A cleaning robot's roller brush has to come down as its bristles wear. Your part carries one brush bearing and sets its height on the end plate; we use 600 a year.

Heights are above the glass. The brush axis starts at 58 mm and must reach 59 and 54. The end plate offers two M6 clamp threads, 100 mm apart, at 56.5. Between them is a window 50 mm high and 75 mm wide, also centred at 56.5, through which the bearing unit passes. The window should stay covered at every setting.

The unit is an oval flange type with two M6 screws 53 mm apart; they need threads on your part. A shaft collar of 19.5 mm passes through the middle. Brush weight and chain pull come to about 120 N. Splash water gets in.

A flat plate does this, clamped by friction. I cut it from 3 mm 5052 aluminium, which stands splash water bare, and only tumble the edges.

The clamp slots are 6.6 mm wide, 100 mm apart, with 5 mm of travel. They are centred on the brush axis, so the axis can move 2.5 mm either way from the threads at 56.5: exactly 54 to 59.

The body is 64 mm across. The window is 50 mm high, so 7 mm covers it above and below at mid-travel and 4.5 mm at the ends. Tangents join the body to 26 mm ears, which leave about 7 mm of metal beyond each slot's end.

The middle hole is 22 mm, 1.25 mm clear of the collar all round. Two 8.7 mm holes, 53 mm apart, take pressed-in M6 nuts, because 3 mm of aluminium is too little thread for the unit's screws.

The part in CadQuery (millimetres):

```python
"""Bearing slide. It carries a flange unit of the brush, and moves along Y to set its height.

The origin lies on the brush axis, not on the glass; Y points up.
"""

import math
import cadquery as cq

PLATE = 3  # thickness of the slide
CLEAR = {3: 3.4, 4: 4.5, 5: 5.5, 6: 6.6, 8: 9}  # clearance holes, ISO 273
UNIT_BOLTS = 53
BRUSH_SLIDE = 5
BEARING_SLIDE_BODY, BEARING_SLIDE_EAR, BEARING_SLIDE_BOLTS, STUB_WINDOW = 64, 26, 100, 22  # it covers the window at every height
CLINCH_HOLE = {4: 5.4, 6: 8.7}


def polar(centre, radius, angle):
    return (centre[0] + radius * math.cos(angle), centre[1] + radius * math.sin(angle))


def oval(body, ear, centres):
    """A disc with two ears on the X axis, joined by their tangents."""
    lean = math.acos((body - ear) / centres)
    ex, ey = polar((centres / 2, 0), ear / 2, lean)
    bx, by = polar((0, 0), body / 2, lean)
    tip = (centres + ear) / 2
    return (
        cq.Workplane("XY")
        .moveTo(ex, ey)
        .lineTo(bx, by)
        .threePointArc((0, body / 2), (-bx, by))
        .lineTo(-ex, ey)
        .threePointArc((-tip, 0), (-ex, -ey))
        .lineTo(-bx, -by)
        .threePointArc((0, -body / 2), (bx, -by))
        .lineTo(ex, -ey)
        .threePointArc((tip, 0), (ex, ey))
        .close()
    )


slide = (
    oval(BEARING_SLIDE_BODY, BEARING_SLIDE_EAR, BEARING_SLIDE_BOLTS)
    .extrude(PLATE)
    .faces(">Z")
    .workplane(origin=(0, 0, 0))
    .pushPoints([(0, 0)])
    .hole(STUB_WINDOW)
    .pushPoints([(-UNIT_BOLTS / 2, 0), (UNIT_BOLTS / 2, 0)])
    .hole(CLINCH_HOLE[6])
    .pushPoints([(-BEARING_SLIDE_BOLTS / 2, 0), (BEARING_SLIDE_BOLTS / 2, 0)])
    .slot2D(BRUSH_SLIDE + CLEAR[6], CLEAR[6], 90)
    .cutThruAll()
)

result = slide
```
